- Job: close a stop sleeve at the end of a swivel unit, turn it for setting, and carry the screw that a shock absorber strikes. Datum: the sleeve's outer face; plus is outward.
- Sleeve: 28.95 mm outside, with a socket of 15 mm, 4.5 mm deep. The fitter turns it through this cover with a spanner.
- A loose clamp plate with a 29 mm bore sits round the sleeve, its face at -0.8 mm. The cover must keep it on.
- Absorber screw: M8 x 1, with an inner head 9.95 mm across from -4.5 to +1.0. A 1.5 mm O-ring round the head, at -1.0, must seal in this cover. The screw starts fully in. It moves out by 2.5 mm and no further. A 4 mm lock nut goes outside, under a push-on cap.
- The neighbouring sleeve is 38 mm away, axis to axis.
- Loads outward: about 730 N of braking force, plus 8 bar over the socket (141 N).
- Washed down.
- 3,000 a year.

One turned piece in 6061-T6 can do all of this. A 30 mm plate, 8 mm clear of its neighbour, takes six M2.5 screws on a 24 mm circle. Each carries 870/6 = 145 N. A 29.7 mm lip under the plate is wider than the clamp's bore and keeps the clamp on.

The hexagon is 19 mm across flats and 8 mm high. The screws face its flats, so their head recesses just clear it.

The spigot has an O-ring in the sleeve's socket. Its 10 mm bore ends in a shoulder that stops the absorber screw's head after 2.5 mm. Beyond it the M8 x 1 thread runs for 14 mm, long because aluminium carries the hammering.

At the outer end a 16.3 mm neck with a groove behind it holds the cap. The bar is turned first, then the hexagon and screw holes are milled, and the piece is black anodised.

CAD program (CadQuery, mm):

```python
"""Stop cover. Z runs outward from the plate's inner face, which lies 1.2 mm outside the sleeve's face (the brief's datum)."""

import math
import cadquery as cq

HOLE_CHAMFER = 0.3
LEAD_IN = 0.5
PLAY = 0.05
GLAND_W = {1: 1.3, 1.5: 2}  # cord: groove width
SQUEEZED = 0.8  # gland depth over cord
TURNED_LEAD_ANGLE = 20  # of the lead-ins for O-rings in turned bores
SMALL_CHAMFER = 0.2
SLEEVE_WEB_Z = 4.5
COVER_D, COVER_T, COVER_AF, COVER_HEX_L = 30, 5, 19, 8
COVER_LIP_D, COVER_LIP_L = 29.7, 1.2  # the lip keeps the clamp plate on while it is slack
COVER_PCD = 24
COVER_SCREWS = 6
COVER_HOLE_D, COVER_CBORE_D, COVER_CBORE_DEPTH = 2.7, 4.8, 2.6
SPIGOT_D, SPIGOT_L, SPIGOT_GLAND_Z = 15, 5.4, -3.5
CAP_SEAT_D, CAP_GAP = 17.5, 0.5
NECK_D, NECK_L, SNAP_D, SNAP_W = 16.3, 2.8, 15.5, 1.3
HEX_TOP = COVER_T + COVER_HEX_L
CAP_Z = HEX_TOP + CAP_GAP
NUT_Z = CAP_Z + NECK_L
ADJUSTER_THREAD = 8
ADJUSTER_HEAD_D = 10
ADJUSTER_HEAD_L = 5.5
ADJUSTER_TRAVEL = 2.5  # backing out shortens the damping stroke for light loads
ADJUSTER_Z = -COVER_LIP_L - SLEEVE_WEB_Z
ADJUSTER_ROOM_Z = ADJUSTER_Z + ADJUSTER_HEAD_L + ADJUSTER_TRAVEL


def gland_root(bore, cord):
    return bore - 2 * SQUEEZED * cord


def taper_length(large_d, small_d, angle):
    return (large_d - small_d) / 2 / math.tan(math.radians(angle))


def turned(outline):
    """A round piece, from the corners (diameter, z) of its half section."""
    return cq.Workplane("XZ").polyline([(d / 2, z) for d, z in outline]).close().revolve(360, (0, 0, 0), (0, 1, 0))


def groove(d, root_d, z, width):
    """The ring cut out by a groove that starts at z."""
    return turned([(root_d, z), (d, z), (d, z + width), (root_d, z + width)])


def gland(bore, cord, z):
    """The ring cut out by an outside O-ring groove about z."""
    return groove(bore, gland_root(bore, cord), z - GLAND_W[cord] / 2, GLAND_W[cord])


def cover_outline():
    """The turned faces, from the spigot's end to the neck's, without the hexagon."""
    spigot = SPIGOT_D - PLAY
    return [(spigot - 2 * HOLE_CHAMFER, -SPIGOT_L), (spigot, HOLE_CHAMFER - SPIGOT_L), (spigot, -COVER_LIP_L),
            (COVER_LIP_D, -COVER_LIP_L), (COVER_LIP_D, 0), (COVER_D, (COVER_D - COVER_LIP_D) / 2),
            (COVER_D, COVER_T), (CAP_SEAT_D, COVER_T), (CAP_SEAT_D, CAP_Z), (NECK_D, CAP_Z),
            (NECK_D, NUT_Z - 2 * LEAD_IN), (NECK_D - 2 * LEAD_IN, NUT_Z)]


blank = turned([(0, -SPIGOT_L), *cover_outline(), (0, NUT_Z)])
seal_groove, snap_groove = gland(SPIGOT_D, 1.5, SPIGOT_GLAND_Z), groove(COVER_AF, SNAP_D, CAP_Z, SNAP_W)
hexagon = (
    cq.Workplane("XY", origin=(0, 0, COVER_T))
    .polygon(6, COVER_AF / math.cos(math.radians(30)))
    .extrude(COVER_HEX_L)
    .faces(">Z").edges().chamfer(SMALL_CHAMFER)
)

mouth_d = ADJUSTER_HEAD_D + 2 * LEAD_IN
room = turned([
    (0, -SPIGOT_L),
    (mouth_d, -SPIGOT_L),
    (ADJUSTER_HEAD_D, taper_length(mouth_d, ADJUSTER_HEAD_D, TURNED_LEAD_ANGLE) - SPIGOT_L),
    (ADJUSTER_HEAD_D, ADJUSTER_ROOM_Z),
    (ADJUSTER_THREAD, ADJUSTER_ROOM_Z),
    (ADJUSTER_THREAD, NUT_Z),
    (0, NUT_Z),
])

cover = blank.union(hexagon).cut(seal_groove).cut(snap_groove).cut(room)
cover = (
    cover.copyWorkplane(cq.Workplane("XY", origin=(0, 0, COVER_T)))
    .polarArray(COVER_PCD / 2, 30, 360, COVER_SCREWS)
    .cboreHole(COVER_HOLE_D, COVER_CBORE_D, COVER_CBORE_DEPTH, COVER_T + COVER_LIP_L)
)

result = cover
```
